Inner face of a robot's hollow left arm, in a second colour with a crisp edge. Datum: the shoulder point; x outward, z up. 50 a year.

- The arm shell meets it along a curve through (x, z) = (14, −110), (15, −96), (16, −75), (15.8, −57), (11.7, −33), (3, −15), the same across the arm's width.
- Upper end: butts on a step in the shell, an arc of 56 mm radius about z 35.7, lowest at z −20.3.
- Two sockets in the shell, 3.4 mm across, from x 17 to 21.5, at z −76 and −54.
- The outside carries on the arm's oval form: inner face at x 11 and about 32 mm wide from z −88 to −50, tip at z −104. Near the shoulder it must clear the body throughout the swing.
- Light; it bears only handling.

Two colours on one piece would need masking along a curved line. A separate panel is painted on its own, and the joint itself gives the crisp edge. Sintered PA12 suits the sculpted form, built on edge.

The panel is cut from the same body as the arm, so the surfaces run on into each other, with 0.05 mm left along the joint for adhesive. Behind the face it is hollowed to a wall of about 2 mm to keep the arm light. Two 3 mm pegs reach to x 20.5, 1 mm short of the sockets' floors, and place the panel while the bond sets; their tips are chamfered.

Near the shoulder the face is dished to clear the body. Running panel and dish out to nothing would give a feather edge that sintering doesn't form, so the upper end is cut square, about 1 mm thick, against the shell's step.

CAD program (CadQuery, mm):

```python
"""Left panel."""

import math
import cadquery as cq

WALL = 2  # sintered shells
LEAD_IN = 0.4
FAR = 200  # reach of cutting bodies
SHOULDER_TILT = 17  # the axis stands square to the shoulder's slope
FLIPPER = [  # height and inner and outer face, from the shoulder; half width
    (-103.7, 16.1, 17.3, 1.8), (-102.5, 14.3, 18.8, 7.7), (-98, 11.8, 20.5, 12.9), (-88, 10.9, 22.5, 15.7), (-70, 11.2, 24.5, 16.2), (-50, 10.2, 24.7, 16.3),
    (-30, 4.3, 21.5, 17.9), (-12, -5.2, 14.6, 20.8), (2, -13.2, 6, 22), (13, -18.4, -1.6, 20), (20, -18.5, -6.4, 13.4), (23.5, -15, -11, 3)]
FLIPPER_ROUND = [(1, 0), (0.9, 0.51), (0.55, 0.88), (0, 1)]  # a quarter of the section
FLIPPER_HOLLOW = (-94, -36)
PANEL_LINE = [(14, -110), (15, -96), (16, -75), (15.8, -57), (11.7, -33), (3, -15)]  # joint of shell and panel: out, height
PANEL_PEGS = (-76, -54)
PEG_D = 3
PANEL_TOP, PANEL_TOP_R = -20.3, 56  # the panel's upper end is square, 1 thick, and butts on a step of the shell
ROOT_R, ROOT_GAP, ROOT_LEAN = 104, 0.9, 0.8  # the root is dished to clear the body at every angle; the dish leans in at the top


def shoulder(lean=0):
    """The direction of the shoulder's axis in the left flipper, outward."""
    tilt = math.radians(SHOULDER_TILT + lean)
    return cq.Vector(math.cos(tilt), 0, math.sin(tilt))


def running(steps):
    """The distance from the start to each end of the steps."""
    return [sum(steps[:i]) for i in range(len(steps) + 1)]


def even(rows, count):
    """Rows at even steps, on curves that pass through the given ones and never overshoot them."""
    steps = [math.hypot(b[0] - a[0], max(abs(v - u) for u, v in zip(a[1:], b[1:]))) for a, b in zip(rows, rows[1:])]
    rates = [[(v - u) / h for u, v in zip(a, b)] for a, b, h in zip(rows, rows[1:], steps)]
    slopes = [rates[0], *([2 * p * q / (p + q) if p * q > 0 else 0 for p, q in zip(a, b)] for a, b in zip(rates, rates[1:])), rates[-1]]
    starts, out = running(steps), []
    for i in range(count):
        s = starts[-1] * i / (count - 1)
        k = min(sum(start <= s for start in starts), len(steps)) - 1
        t, h = (s - starts[k]) / steps[k], steps[k]
        out.append([(1 + 2 * t) * (1 - t) ** 2 * a + t * (1 - t) ** 2 * h * p + t * t * (3 - 2 * t) * b + t * t * (t - 1) * h * q
                    for a, b, p, q in zip(rows[k], rows[k + 1], slopes[k], slopes[k + 1])])
    return out


def section(quarter, half_x, half_y, centre):
    """A closed level curve, symmetric both ways, through a quarter's points, stretched to these half sizes. It starts at -x."""
    half = [(-x, y) for x, y in quarter] + quarter[-2::-1]
    points = half + [(x, -y) for x, y in half[-2:0:-1]]
    run = running([math.dist(a, b) for a, b in zip(points, points[1:] + points[:1])])
    placed = [cq.Vector(*centre) + cq.Vector(x * half_x / quarter[0][0], y * half_y / quarter[-1][1], 0) for x, y in points]
    return cq.Wire.assembleEdges([cq.Edge.makeSpline(placed, periodic=True, parameters=[s / run[-1] for s in run])])


def flipper_loft(rows):
    wires = [section(FLIPPER_ROUND, (x1 - x0) / 2, half, ((x0 + x1) / 2, 0, z)) for z, x0, x1, half in rows]
    return cq.Workplane(obj=cq.Solid.makeLoft(wires))


def flipper_body():
    """The left flipper about its shoulder, hollow, with its root dished."""
    rows = even(FLIPPER, 40)
    room = [(z, x0 + WALL, x1 - WALL, half - 1.3 * WALL) for z, x0, x1, half in rows if FLIPPER_HOLLOW[0] < z < FLIPPER_HOLLOW[1]]
    dish = (
        cq.Workplane()
        .sphere(ROOT_R)
        .rotate((0, 0, 0), (0, 0, 1), 180)
        .translate(shoulder() * ROOT_GAP - shoulder(ROOT_LEAN) * ROOT_R)
    )
    return flipper_loft(rows).cut(flipper_loft(room)).cut(dish)


def panel_side(gap=0):
    """All that lies on the body's side of the flipper's joint."""
    line = [(x - gap, z) for x, z in PANEL_LINE[:-1]] + [(PANEL_LINE[-1][0] - gap, PANEL_LINE[-1][1] - gap)]
    top = (
        cq.Workplane("YZ", origin=(0, 0, PANEL_TOP + PANEL_TOP_R))
        .circle(PANEL_TOP_R + gap)
        .extrude(FAR / 2, both=True)
    )
    return (
        cq.Workplane("XZ")
        .spline(line)
        .lineTo(-30, line[-1][1])
        .lineTo(-30, line[0][1])
        .close()
        .extrude(30, both=True)
        .cut(top)
    )


pegs = (
    cq.Workplane("YZ", origin=(12, 0, 0))
    .pushPoints([(0, z) for z in PANEL_PEGS])
    .circle(PEG_D / 2)
    .extrude(8.5)
)

result = (
    flipper_body()
    .intersect(panel_side(0.05))
    .union(pegs)
    .faces(">X")
    .edges()
    .chamfer(LEAD_IN)
)
```
